- Closes the front and roof of a shop robot's tower. 100 a year, indoors, in view.
- Datum: x from the centre plane, y back from the outer face, z above the floor.
- Plastic side covers lie against it at x ±153. They screw on at y 17, z 509, 901, 1293 and 1685.
- Their edges follow a face from z 367 to a roof at 1820, drawn in 38 at z 705, 1097 and 1489, over 70 above and below each.
- Frame faces lie at y 1.9, with M4 nuts at (±139, 411) and (0, 1293).
- Two tongues, 10 wide and 1.9 thick, at x ±72, z 1785, fix its height.
- The rear cover's lap, top at z 1818.1, has M4 nuts at x ±90, y 289.
- A scanner hood 164 wide stands through it, z 367 to 440.
- Cameras 90 wide pass through, z 1670 to 1782. Their pod has M3 threads at x ±88, z 1693 and 1775.
- People push on it with up to 80 N.

The face changes direction nine times below the roof bend, and 100 a year doesn't pay for a tool that size. It is laser cut from 1.9 mm 5052, folded across the face with 10 mm inside radii, and painted white.

Ten bends in a row add up their errors. The panel therefore takes its height from the tongues at the top, in slots with 0.4 mm of play. The frame and roof screws pass through slots 9 mm long, which give an M4 screw 2.5 mm either way. The hood's opening is 3 mm higher than the hood for the same reason.

The side covers need threads behind them, so each upright stretch of face has a flange on both sides, 150 long and 30 deep, with a hole for a clinch nut. The flanges stop short of the waists, where a continuous one couldn't follow the folds. A 124 mm square opening lets the cameras through.

The part in FreeCAD (millimetres):

```python
"""Front panel. The folded front, which turns over at the top as the roof.

Here the outer face lies at y = -173, so the brief's y is 173 more than the program's.
"""

import math

import FreeCAD as App
import Part
from FreeCAD import Vector

ALU = 1.9
ALU_R = 2
FACET_R = 10
CLEAR = {3: 3.4, 4: 4.5, 5: 5.5, 6: 6.6, 8: 9, 10: 10.5}
CLINCH_HOLE = {4: 5.4, 5: 6.4}
ROOF_Z = 1820
HALF_WIDTH, SIDE_T = 158, 5
INNER_X = HALF_WIDTH - SIDE_T
TOWER_Y = -15
HALF_DEPTH = 158
FRONT_Y, REAR_Y = TOWER_Y - HALF_DEPTH, TOWER_Y + HALF_DEPTH
SILL_Z = 367
MODULE = 392
WAISTS = [705 + k * MODULE for k in range(3)]
LEVELS = [WAISTS[0] + (k - 0.5) * MODULE for k in range(4)]  # middles of the flanges on the four upright facets
WAIST_IN, WAIST_HALF = 38, 70
EDGE_SCREW = 17  # in from the folded faces
COVER_FLANGE, COVER_FLANGE_L = 30, 150
PANEL_SLOT = 9  # the tongues locate the panel at the top, and slots under the heads of its frame and roof screws take up 2.5 of its bends' error
HOOD_GAP = 3
FRONT_SCREW_X, FRONT_SCREW_Z = 139, 411
ROOF_SCREW_X = 90
ROOF_SCREW_Y = 116
HOOD_BACK = 82
HOOD_H = 73
POD_Z = 1734
POD_SCREW = (88, 41)
POD_OPENING = (124, 124)  # in the front panel
STAY_Z = 1784
TONGUE_X = 72
TONGUE_W = 10
TONGUE_PLAY = 0.4
BULKHEAD_LEVELS = [*LEVELS[:3], 1610]  # heights of their cover screws
SIDES = (1, -1)
RIGHT, BACK, UP = Vector(1, 0, 0), Vector(0, 1, 0), Vector(0, 0, 1)


def both(half):
    """A whole outline from its half at +x."""
    return [*half, *[(-x, y) for x, y in reversed(half)]]


def fillet_polyline(points, radii):
    """Edges of an open polyline with a radius at each inner corner."""
    edges = []
    start = points[0]
    for before, p, after, radius in zip(points, points[1:], points[2:], radii):
        a = (p - before).normalize()
        b = (after - p).normalize()
        half_turn = a.getAngle(b) / 2
        reach = radius * math.tan(half_turn)
        first, last = p - a * reach, p + b * reach
        middle = p + (b - a).normalize() * (radius / math.cos(half_turn) - radius)
        edges.append(Part.LineSegment(start, first).toShape())
        edges.append(Part.Arc(first, middle, last).toShape())
        start = last
    edges.append(Part.LineSegment(start, points[-1]).toShape())
    return edges


def bent(points, t, r):
    """Section of bent sheet. The points run along one face and the metal lies to their left; r is the inside radius."""
    points = [Vector(x, y, 0) for x, y in points]
    ways = [(b - a).normalize() for a, b in zip(points, points[1:])]
    lefts = [Vector(-way.y, way.x, 0) for way in ways]
    mitres = [lefts[0], *[(a + b) * (1 / (1 + a.dot(b))) for a, b in zip(lefts, lefts[1:])], lefts[-1]]
    far = [p + mitre * t for p, mitre in zip(points, mitres)]
    outside = [a.cross(b).z > 0 for a, b in zip(ways, ways[1:])]
    edges = fillet_polyline(points, [r + t if o else r for o in outside])
    edges.append(Part.LineSegment(points[-1], far[-1]).toShape())
    edges += fillet_polyline(far[::-1], [r if o else r + t for o in outside][::-1])
    edges.append(Part.LineSegment(far[0], points[0]).toShape())
    return Part.Face(Part.Wire(edges))


def extrude_both(section, amount, place):
    """Extrudes a section in XY by amount each way, and puts it in its place."""
    section.translate(Vector(0, 0, -amount))
    return section.extrude(Vector(0, 0, 2 * amount)).transformed(place.toMatrix())


def slot(point, along, into, length, width, depth=ALU):
    """A round-ended slot of this overall length, centred on point."""
    x = along * ((length - width) / 2)
    end = along * (length / 2)
    y = into.cross(along) * (width / 2)
    outline = Part.Wire([
        Part.LineSegment(point - x - y, point + x - y).toShape(),
        Part.Arc(point + x - y, point + end, point + x + y).toShape(),
        Part.LineSegment(point + x + y, point - x + y).toShape(),
        Part.Arc(point - x + y, point - end, point - x - y).toShape(),
    ])
    return Part.Face(outline).extrude(into * depth)


def front_opening(x, z, width, height, r=0):
    """An opening through the front face, centred on (x, z), with corners of radius r."""
    box = Part.makeBox(width, ALU, height, Vector(x - width / 2, FRONT_Y, z - height / 2))
    if r:
        box = box.makeFillet(r, [e for e in box.Edges if abs(e.Length - ALU) < 1e-6])
    return box


def add_flange(piece, corner, out, rise, width, height, t=ALU, r=ALU_R):
    """Adds a square flange, with round-ended reliefs, to the piece. corner: the middle of its outer corner line."""
    across = out.cross(rise)
    place = App.Placement(corner, App.Rotation(out, rise, across))
    notch = Part.makeBox(2 * (r + t), t, width + 2 * t, Vector(-r - t, 0, -width / 2 - t))
    piece = piece.cut(notch.transformed(place.toMatrix()))
    for s in SIDES:
        piece = piece.cut(slot(corner + across * (s * (width + t) / 2), out, rise, 2 * (r + 2.5 * t), t, t))
    flange = extrude_both(bent([(-r - 2 * t, 0), (0, 0), (0, height)], t, r), width / 2, place)
    return piece.fuse(flange).removeSplitter()


def holes(d, points, along, reach=6):
    """Holes through the one wall that each point lies on."""
    return [Part.makeCylinder(d / 2, 2 * reach, p - along * reach, along) for p in points]


def waisted(y, inward):
    """The corners (y, z) of a folded face, from the lowest waist up."""
    return [p for z in WAISTS for p in ((y, z - WAIST_HALF), (y + inward * WAIST_IN, z), (y, z + WAIST_HALF))]


FRONT_FLANGE_SCREWS = [(FRONT_Y + EDGE_SCREW, z) for z in LEVELS]
FRONT_SCREWS = [(FRONT_SCREW_X, FRONT_SCREW_Z), (-FRONT_SCREW_X, FRONT_SCREW_Z), (0, BULKHEAD_LEVELS[2])]
POD_SCREWS = [(s * POD_SCREW[0], k * POD_SCREW[1]) for s in SIDES for k in SIDES]

line = [(REAR_Y - FACET_R - 4, ROOF_Z), (FRONT_Y, ROOF_Z), *waisted(FRONT_Y, 1)[::-1], (FRONT_Y, SILL_Z)]
panel = extrude_both(bent(line, ALU, FACET_R), INNER_X, App.Placement(Vector(0, 0, 0), App.Rotation(BACK, UP, RIGHT)))

cuts = []
for s in SIDES:
    for z in LEVELS:
        panel = add_flange(panel, Vector(s * INNER_X, FRONT_Y, z), RIGHT * s, BACK, COVER_FLANGE_L, COVER_FLANGE)  # its reliefs nick the face
    cuts += holes(CLINCH_HOLE[4], [Vector(s * INNER_X, y, z) for y, z in FRONT_FLANGE_SCREWS], RIGHT)

cuts.append(front_opening(0, SILL_Z, 2 * HOOD_BACK + 2, 2 * (HOOD_H + HOOD_GAP), 1))
cuts.append(front_opening(0, POD_Z - 5, *POD_OPENING, 5))
for x, z in both([(TONGUE_X, STAY_Z + ALU / 2)]):
    cuts.append(front_opening(x, z, TONGUE_W + TONGUE_PLAY, ALU + TONGUE_PLAY))
for x, z in FRONT_SCREWS:
    cuts.append(slot(Vector(x, FRONT_Y, z), UP, BACK, PANEL_SLOT, CLEAR[4]))
cuts += holes(CLEAR[3], [Vector(x, FRONT_Y, POD_Z + z) for x, z in POD_SCREWS], BACK)
for x, y in both([(ROOF_SCREW_X, ROOF_SCREW_Y)]):
    cuts.append(slot(Vector(x, y, ROOF_Z), BACK, UP * -1, PANEL_SLOT, CLEAR[4]))

result = panel.cut(cuts).removeSplitter()
Part.show(result)
```
